Design the end cover of a robot's hub-motor wheel: one pattern closes both sides, 800 a year, keeps out mop water, and centres the rim on a 6003 2RS bearing (35 mm outside, 10 mm wide, sealed on both sides) whose inner face lies level with the rim's end face, the datum. The rim has a 156 mm bore, free for 6 mm inward, an outside diameter of 175.9 mm and six M4 threads on a 166 mm circle. Outside the datum, a brake disc sits from 8 to 12.3 mm with a 46.2 mm bore flattened to 42.1 mm, and takes 12 N m from the cover, while the brake's end plate starts at 5 mm and covers diameters from 50 to 116 mm; the wheel carries about 170 N, with shocks several times that.

The brake's end plate leaves 5 mm, so the web is 4 mm thick and clears it by 1 mm. The bearing needs 10 mm of depth, so a boss rises to 13 mm, with a 3 mm shoulder behind the outer ring. The seat is bored 0.02 mm under size, because this ring turns under the load and must not creep.

The boss is 46 mm across with two flats at 42 mm for the brake disc. At 12 N m each flat takes about 950 N on half its length, a mean of 24 MPa, well within 6061-T6. The thinnest wall beside the bearing is 3.5 mm.

A spigot of 155.94 mm centres the cover in the rim. Its groove holds a 2 mm O-ring in a 1.6 mm gap, a squeeze of 20%.

The cover is turned from a sawn disc in two chuckings, then drilled and milled for the flats. Every cover has the flats, so there is one part to stock.

The model, in FreeCAD:

```python
"""Hub cover."""

import math
import FreeCAD as App
import Part
from FreeCAD import Vector

RIM_D = 176
RIM_BORE = 156
COVER_T, COVER_SPIGOT, COVER_BOSS, COVER_BOSS_L, COVER_FLATS, COVER_PCD = 4, 6, 46, 9, 42, 166
SEAL_GROOVE = (152.8, 1.6, 2.7)  # diameter, from the spigot's end, width
BEARING_OD = 35
BEARING_W = 10
BEARING_SHOULDER = 30
BEARING_FIT = (-0.01, 0.02)


def polar(radius, angle, centre=(0, 0)):
    return (centre[0] + radius * math.cos(math.radians(angle)), centre[1] + radius * math.sin(math.radians(angle)))


def space(x, y, z):
    """The box between three pairs of limits."""
    low, high = zip(*(sorted(pair) for pair in (x, y, z)))
    return Part.makeBox(*(b - a for a, b in zip(low, high)), Vector(*low))


def holes(diameter, points, depth):
    """Round holes, to take out of a part, from z = 0 up."""
    return [Part.makeCylinder(diameter / 2, depth, Vector(x, y, 0)) for x, y in points]


def turned(profile):
    """A round part about z, from its half section (radius, z)."""
    points = [Vector(r, 0, z) for r, z in profile]
    face = Part.Face(Part.makePolygon(points + points[:1]))
    return face.revolve(Vector(0, 0, 0), Vector(0, 0, 1), 360)


COVER_SCREWS = [polar(COVER_PCD / 2, 60 * k) for k in range(6)]
BEARING_SEAT = BEARING_OD - BEARING_FIT[1]
COVER_D, SPIGOT_D, SPIGOT_BORE = RIM_D - 1, RIM_BORE - 0.06, RIM_BORE - 10
COVER_TOP = COVER_T + COVER_BOSS_L


def make_hub_cover():
    """Closes either side of the wheel and seats its bearing; z = 0 lies on the rim. The flats on its boss drive the brake disc."""
    groove, start, width = SEAL_GROOVE
    s, low = SPIGOT_D / 2, -COVER_SPIGOT
    cover = turned([(BEARING_SHOULDER / 2, COVER_TOP), (COVER_BOSS / 2 - 0.5, COVER_TOP), (COVER_BOSS / 2, COVER_TOP - 0.5), (COVER_BOSS / 2, COVER_T), (COVER_D / 2 - 0.5, COVER_T), (COVER_D / 2, COVER_T - 0.5),
                    (COVER_D / 2, 0), (s, 0), (s, low + start + width), (groove / 2, low + start + width), (groove / 2, low + start), (s, low + start), (s, low + 0.5), (s - 0.5, low),
                    (SPIGOT_BORE / 2, low), (SPIGOT_BORE / 2, 0), (BEARING_OD / 2 + 0.5, 0), (BEARING_SEAT / 2, 0.5), (BEARING_SEAT / 2, BEARING_W), (BEARING_SHOULDER / 2, BEARING_W)])
    for side in (1, -1):
        cover = cover.cut(space((side * COVER_FLATS / 2, side * 30), (-30, 30), (COVER_T + 0.5, COVER_TOP)))
    cover = cover.cut(holes(4.5, COVER_SCREWS, COVER_T))
    return cover.removeSplitter()


result = make_hub_cover()
Part.show(result)
```
